Four of these a year form the upper ends of the paired middle legs in a walking machine that runs on gravity alone. Each turns on a 20 × 32 × 7 mm ball bearing whose outer face lies 18 mm outboard of the leg's centre plane, and enters a square leg tube, 30 mm outside and 24 mm inside, that begins 27 mm below the hip axis. A cross-piece lies against the tube's inboard face from 48 to 98 mm below the axis and has to be held firmly to tube and hub, so that both legs' knees share one axis. A landing sends up to 1,100 N up the leg, and the blows that end each swing reverse from step to step.

The bearing sets the head: a boss 42 mm across leaves 5 mm of metal round it. The seat is 31.98 mm, a press fit, and 7 mm deep. A 28 mm bore behind it leaves a 2 mm shoulder. The landing load on the seat is only 1,100 / (32 × 7) = 5 MPa, so 6061-T6 is ample.

Below, a plug 23.7 mm square and 69 mm long enters the tube with 0.15 mm all round for adhesive, because reversing blows would work a joint that was only screwed.

The plug is long enough to take the cross-piece's dowels and screws. Two 4.98 mm reamed holes, 54 and 90 mm below the axis, grip dowels that fix its angle. Between them are two 5.5 mm holes for its screws. Boss and seat are milled from the side, then the piece is stood on end for the plug.

CAD program (CadQuery, mm):

```python
"""Inner hub."""

import math
import cadquery as cq

CLEAR = {3: 3.4, 4: 4.5, 5: 5.5, 6: 6.6}
HIP_BEARING = (20, 32, 7)  # 6804 ZZ C3, oiled
PRESS = 0.02  # seats of hip bearings and dowels are this much under size (N7)
LEAD_IN = 0.5
THIGH_TUBE = 30
THIGH_WALL = 3
SPIGOT_PLAY = 0.3
SPIGOT_CORNER = 3
SPIGOT_LEAD = 1
THIGH_SPIGOT = THIGH_TUBE - 2 * THIGH_WALL - SPIGOT_PLAY
HUB_R, HUB_WIDTH, HUB_DROP, HUB_CHIN = 21, 36, 27, 2
HUB_SPIGOT, HUB_SHOULDER_BORE = 69, 28
BRIDGE_SCREWS, BRIDGE_DOWELS = (66, 79), (54, 90)  # the dowels run through hub and tube, and keep both inner knees on one axis
BRIDGE_DOWEL = 5


def polar(centre, radius, angle):
    """The point at that many degrees forward of straight below the centre."""
    return centre[0] + radius * math.sin(math.radians(angle)), centre[1] - radius * math.cos(math.radians(angle))


def flank(radius, half, drop):
    """Where the straight flank from (half, -drop) touches the round end of a pear-shaped boss."""
    return polar((0, 0), radius, math.degrees(math.atan2(half, drop) + math.acos(radius / math.hypot(half, drop))))


def pear(radius, half, drop, width):
    """A round boss whose straight flanks run down to a shoulder."""
    x, z = flank(radius, half, drop)
    return (
        cq.Workplane("XZ")
        .moveTo(x, z)
        .threePointArc((0, radius), (-x, z))
        .lineTo(-half, -drop)
        .lineTo(half, -drop)
        .close()
        .extrude(width / 2, both=True)
    )


def spigot(size, shoulder, length):
    """The plug that enters a leg tube, downward from the shoulder."""
    return (
        cq.Workplane("XY", origin=(0, 0, shoulder))
        .rect(size, size)
        .extrude(-length)
        .edges("|Z")
        .fillet(SPIGOT_CORNER)
        .faces("<Z")
        .chamfer(SPIGOT_LEAD)
    )


def make_inner_hub():
    right = cq.Workplane("XZ", origin=(0, -HUB_WIDTH / 2, 0))
    return (
        pear(HUB_R, THIGH_TUBE / 2, HUB_DROP, HUB_WIDTH)
        .faces("<Z")
        .edges("|X")
        .chamfer(HUB_CHIN)
        .union(spigot(THIGH_SPIGOT, -HUB_DROP, HUB_SPIGOT))
        .copyWorkplane(right)
        .pushPoints([(0, 0)])
        .cboreHole(HUB_SHOULDER_BORE, HIP_BEARING[1] - PRESS, HIP_BEARING[2])
        .faces("<Y")
        .edges(cq.selectors.RadiusNthSelector(0))
        .chamfer(LEAD_IN + PRESS / 2)
        .copyWorkplane(right)
        .pushPoints([(0, -drop) for drop in BRIDGE_SCREWS])
        .hole(CLEAR[5])
        .copyWorkplane(right)
        .pushPoints([(0, -drop) for drop in BRIDGE_DOWELS])
        .hole(BRIDGE_DOWEL - PRESS)
    )


result = make_inner_hub()
```
